- Drives the wheel gear of a small battery robot, at 24 : 1. One on each motor, 20,000 a year.
- Gear: acetal, 24 straight teeth, module 0.5, 20° pressure angle, 4 mm wide. Its axis is level, crosses the motor shaft at a right angle and passes 8.5 mm from it.
- Shaft: upright, 2 mm, knurled, coming from above; its tip is 2.8 mm below the level of the gear's axis.
- Room along the shaft: from 5.4 mm above the gear's axis to 4.7 mm below it.
- Motor: 4,200 rpm, 3.9 mN m stalled.
- When the robot is shoved along, the gear pushes along the shaft with about 34 N, either way.
- A little grease, indoors.

A ratio of 24 with 24 teeth means a single start. The gear's pitch radius is 6 mm, so 8.5 mm centres leave a pitch diameter of 5 and an outside diameter of 6. At 1.57 mm lead the thread rises by only 5.7°, so with plastic's friction the wheel can't turn the motor.

Nylon runs against the acetal gear, as unlike plastics wear less together, and moulding gives the thread without cutting. The gear's tips can reach into the thread over 6.9 mm, so a length of 8 mm covers the mesh and stays inside the room.

The bore is 1.98 mm, a press on the knurled shaft. Its floor lies 2.8 mm below the middle, where the shaft's tip stops it, so the height needs no gauge. A 1 mm vent lets the air out. Thrust upwards goes into the shaft's tip; downwards only the press holds, which needs a pull test.

CAD program (CadQuery, mm):

```python
"""Worm. Single start, right hand. It is pressed on until the shaft's tip meets the floor of its bore."""

import math
import cadquery as cq

DECK_Z = 24.5  # top of the main board
MOTOR_Z = DECK_Z - 3
SHAFT_DOWN = 10
MODULE = 0.5
PRESSURE = 20
BACKLASH = 0.08
WORM_PITCH_D, WORM_L, WORM_BORE, VENT_D = 5, 8, 1.98, 1
LEAD = math.pi * MODULE
TYRE_R = 14.3
AXLE_Z = TYRE_R

pitch_r, slope = WORM_PITCH_D / 2, math.tan(math.radians(PRESSURE))
tip_r, root_r = pitch_r + MODULE, pitch_r - 1.25 * MODULE
half_gap = lambda r: LEAD / 4 + BACKLASH / 2 + (r - pitch_r) * slope
gap = [(r, s * half_gap(r)) for r, s in ((root_r, -1), (tip_r + 0.1, -1), (tip_r + 0.1, 1), (root_r, 1))]
path = cq.Wire.makeHelix(LEAD, LEAD, pitch_r)
groove = cq.Workplane("XZ").polyline(gap).close().sweep(path, isFrenet=True)

end, floor = WORM_L / 2, MOTOR_Z - SHAFT_DOWN - AXLE_Z
lead_in = 2 * math.degrees(math.atan2(0.3, 0.4))
worm = (
    cq.Workplane("XY")
    .cylinder(WORM_L, tip_r)
    .faces(">Z")
    .workplane()
    .hole(VENT_D)
    .faces(">Z")
    .workplane()
    .cskHole(WORM_BORE, WORM_BORE + 2 * 0.3, lead_in, depth=end - floor)
    .rotate((0, 0, 0), (0, 0, 1), 45)
)
# The thread's lands wind round more than once, so their faces stay split at the seam.
for turn in range(-3, 3):
    worm = worm.cut(groove.translate((0, 0, turn * LEAD)), clean=False)

result = worm
```
